This part is the backbone of a van's wiper module: it joins two wiper pivots and carries the motor bracket between them. Positions are (x, y, z) in mm from the motor shaft's axis at the bracket's front face, with z out along the shafts.

- Left pivot: a 16.7 mm round stub starts at (-224, -58.5, 40) and points at (-125, -42, -12). The part begins 22 mm along it.
- Right pivot: the same stub starts at (682, -58, 82) and points at (483, -58, 82). The part begins 16 mm along it.
- Each stub reaches 29 mm in at full width, with a round nose beyond, and has four round-bottomed pockets, 1.7 mm deep, at 45° to the bracket's plane and centred 17 mm from the mouth.
- The bracket's curled edge, of 10 mm inside radius, lies along y = -42, z = -12 from x = -60 to 60.
- Stay behind z = 0 from x = -100 to 230.
- Worst load: 1,330 N along x at the right pivot, at z = 23.5.
- Rain and road salt; -z is down. 50,000 a year.

The stubs and the bracket's curl call for a 20 mm tube with a 1.5 mm wall. I use S235, CNC-bent and zinc plated.

In the straight run the load acts 35.5 mm out from the axis and 16 mm to the side, 39 mm in all. That gives 52 N m on a section of 375 mm³, or 138 MPa, plus 15 MPa of direct load, against 235.

The right-hand run is worse: it lies at z = 82, 58.5 mm from the load. That gives 78 N m, or 207 MPa, plus the same 15 MPa: 222 MPa against 235. It holds, but with only 5% in hand.

Three bends join the two stub directions to the bracket's line. All have a 90 mm radius, 4.5 times the diameter, so one bending tool makes them.

The bore is 0.3 mm larger than the stub, so the stub slides in. A die then closes each end to 19.64 mm outside over 29 mm, which is 0.06 mm tight on the stub, and sinks four dents into the pockets. The dents resist both pull and twist.

Water collects in the middle run, the lowest part, so a 4 mm drain hole opens downwards at x = 150.

The model, in OpenSCAD:

```openscad
// Frame tube.

$fn = 96;
eps = 0.01;

TUBE_D = 20;
TUBE_WALL = 1.5;
TUBE_BEND_R = 90;
TUBE_Y = -42;
TUBE_Z = -12;
LEFT_BEND_X = -125;
RIGHT_BEND_X = 233;
LAST_BEND_X = 483;
DENT_AT = 17;
DENT_LENGTH = 11;
DENT_R = 3.5;
DENT_DEPTH = 1.9;
HALO_R = 90;
HALO_DEPTH = 0.7;
STUB_LENGTH = 29;
STUB_PLAY = 0.3;
CRIMP_GRIP = 0.06;
DRAIN_X = 150;
DRAIN_D = 4;
BEND_STEPS = 16;

// A pivot is [at, stub_z, tube_end]
function at(pivot) = pivot[0];
function stub_z(pivot) = pivot[1];
function tube_end(pivot) = pivot[2];

LEFT = [[-224, -58.5, 0], 40, 22];
RIGHT = [[682, -58, 0], 82, 16];
TUBE_CORNERS = [
    at(LEFT) + [0, 0, stub_z(LEFT)],
    [LEFT_BEND_X, TUBE_Y, TUBE_Z],
    [RIGHT_BEND_X, TUBE_Y, TUBE_Z],
    [LAST_BEND_X, at(RIGHT).y, stub_z(RIGHT)],
    at(RIGHT) + [0, 0, stub_z(RIGHT)]
];

crimped = true;
closed_d = TUBE_D - STUB_PLAY - CRIMP_GRIP;

function unit(v) = v / norm(v);

// Matrix of a frame with z along the normal and x level
function frame(origin, normal) =
    let (z = unit(normal), x = unit(cross(z, [0, 0, 1])), y = cross(z, x))
    [
        [x.x, y.x, z.x, origin.x],
        [x.y, y.y, z.y, origin.y],
        [x.z, y.z, z.z, origin.z],
        [0, 0, 0, 1]
    ];

function to_world(m, point) =
    let (p = m * [point.x, point.y, point.z, 1]) [p.x, p.y, p.z];

// On the pivot's axis at the stub: z runs into the tube, x lies level with the bracket.
function stub_plane(pivot) =
    let (
        root = TUBE_CORNERS[pivot == LEFT ? 0 : 4],
        corner = TUBE_CORNERS[pivot == LEFT ? 1 : 3]
    )
    frame(root, corner - root);

// Corners of the tube's centre line, each end shortened by inset
function tube_path(inset = 0) = [
    to_world(stub_plane(LEFT), [0, 0, tube_end(LEFT) + inset]),
    TUBE_CORNERS[1],
    TUBE_CORNERS[2],
    TUBE_CORNERS[3],
    to_world(stub_plane(RIGHT), [0, 0, tube_end(RIGHT) + inset])
];

// Frames along the arc that rounds one corner of the path
function bend(before, corner, after) =
    let (
        a = unit(corner - before),
        b = unit(after - corner),
        angle = acos(a * b),
        inward = unit(b - a * (a * b)),
        start = corner - a * TUBE_BEND_R * tan(angle / 2)
    )
    [
        for (i = [0 : BEND_STEPS])
            let (t = angle * i / BEND_STEPS)
            frame(start + TUBE_BEND_R * (sin(t) * a + (1 - cos(t)) * inward),
                  cos(t) * a + sin(t) * inward)
    ];

// A round bar along the path
module sweep(path, radius) {
    n = $fn;
    last = len(path) - 1;
    frames = [
        frame(path[0], path[1] - path[0]),
        for (i = [1 : last - 1]) each bend(path[i - 1], path[i], path[i + 1]),
        frame(path[last], path[last] - path[last - 1])
    ];
    rings = len(frames);
    points = [
        for (m = frames, i = [0 : n - 1])
            to_world(m, [radius * cos(360 * i / n), radius * sin(360 * i / n), 0])
    ];
    sides = [
        for (k = [0 : rings - 2], i = [0 : n - 1])
            let (
                a = k * n + i,
                b = k * n + (i + 1) % n,
                c = a + n,
                d = b + n
            )
            each [[a, c, d], [a, d, b]]
    ];
    polyhedron(
        points = points,
        faces = concat(
            [[for (i = [0 : n - 1]) i]],
            sides,
            [[for (i = [n - 1 : -1 : 0]) (rings - 1) * n + i]]
        ),
        convexity = 10
    );
}

module capsule(length, radius) {
    rotate_extrude()
        intersection() {
            hull()
                for (y = [-length / 2, length / 2])
                    translate([0, y]) circle(r = radius);
            translate([0, -length / 2 - 2 * radius])
                square([2 * radius, length + 4 * radius]);
        }
}

module at_end(pivot) {
    multmatrix(stub_plane(pivot))
        translate([0, 0, tube_end(pivot)])
            children();
}

module polar_array(radius) {
    for (angle = [45 : 90 : 315])
        rotate(angle) translate([radius, 0, 0]) children();
}

// The four crimping punches round one end of the tube.
module dents(radius) {
    translate([0, 0, DENT_AT])
        polar_array(TUBE_D / 2 - DENT_DEPTH + DENT_R)
            capsule(DENT_LENGTH, radius);
}

module halos() {
    translate([0, 0, DENT_AT])
        polar_array(closed_d / 2 - HALO_DEPTH + HALO_R)
            rotate([90, 0, 0])
                cylinder(r = HALO_R, h = TUBE_D / 2, center = true, $fn = 360);
}

module drain() {
    translate([DRAIN_X, TUBE_Y, TUBE_Z - TUBE_D / 2])
        cylinder(d = DRAIN_D, h = TUBE_D / 2, center = true);
}

module die() {
    translate([0, 0, -eps])
        linear_extrude(height = STUB_LENGTH + eps)
            difference() {
                circle(d = TUBE_D + 1);
                circle(d = closed_d);
            }
}

module closed_bore() {
    translate([0, 0, -eps])
        cylinder(r = closed_d / 2 - TUBE_WALL, h = STUB_LENGTH + 2 * eps);
}

module tube() {
    difference() {
        sweep(tube_path(), TUBE_D / 2);
        sweep(tube_path(crimped ? STUB_LENGTH : -eps), TUBE_D / 2 - TUBE_WALL);
        drain();
        // The crimping die closes each end tight onto its stub
        if (crimped)
            for (pivot = [LEFT, RIGHT])
                at_end(pivot) {
                    die();
                    closed_bore();
                }
    }
}

// The die also sinks four dents into the stub's pockets
module crimped_tube() {
    difference() {
        union() {
            tube();
            for (pivot = [LEFT, RIGHT])
                at_end(pivot)
                    intersection() {
                        cylinder(r = TUBE_D / 2 - TUBE_WALL / 2, h = STUB_LENGTH);
                        dents(DENT_R + TUBE_WALL);
                    }
        }
        for (pivot = [LEFT, RIGHT])
            at_end(pivot) {
                dents(DENT_R);
                // The wall is drawn flat round each dent
                halos();
            }
    }
}

if (crimped)
    crimped_tube();
else
    tube();
```
